An electronics box in a vehicle is a trough folded from 2.5 mm aluminium 5052 sheet, 280 mm wide and open at both ends; this part closes one end. Seen from that end, with the trough's outer bottom face as datum, the trough is 305 mm across its outer walls, its lower corners have a 5 mm outside radius, and the flanges that carry the lid have their top face at 122.5 mm. The lid reaches 2.5 mm past each end of the trough. The box stands on rubber mounts, holds about 2 kg of electronics, sees condensation but no spray, and must not rattle apart on rough ground. Both ends are closed for good, which takes 20 a year.

The end never has to open, so a welded plate does the job without screws, flanges or a gasket. I use the trough's own alloy and thickness, 5052-H32 at 2.5 mm: both edges then heat alike in the weld, and the piece nests in the same sheet.

The plate is laser-cut and stays flat. It lies against the end of the trough, not inside it, so the full 280 mm remains free and the seam can be reached from outside. Its thickness fills the 2.5 mm by which the lid overhangs.

The outline is 305 × 122.5 mm. The lower corners have the trough's 5 mm radius, so plate and fold are flush. The top edge is level with the flanges, and the lid rests on all four sides. The upper corners are only broken, at 1 mm.

The model, in FreeCAD:

```python
"""Case side."""

import FreeCAD as App
import Part
from FreeCAD import Vector

BOX_T = 2.5
CASE = (300, 280, 120)

half, top = CASE[0] / 2 + BOX_T, CASE[2] + BOX_T

plate = Part.makeBox(2 * half, top, BOX_T, Vector(-half, 0, 0))

upright = [e for e in plate.Edges if abs(e.CenterOfMass.z - BOX_T / 2) < 0.01]
plate = plate.makeFillet(2 * BOX_T, [e for e in upright if e.CenterOfMass.y < 0.01])

upright = [e for e in plate.Edges if abs(e.CenterOfMass.z - BOX_T / 2) < 0.01]
plate = plate.makeFillet(1, [e for e in upright if e.CenterOfMass.y > top - 0.01])

result = plate
Part.show(result)
```
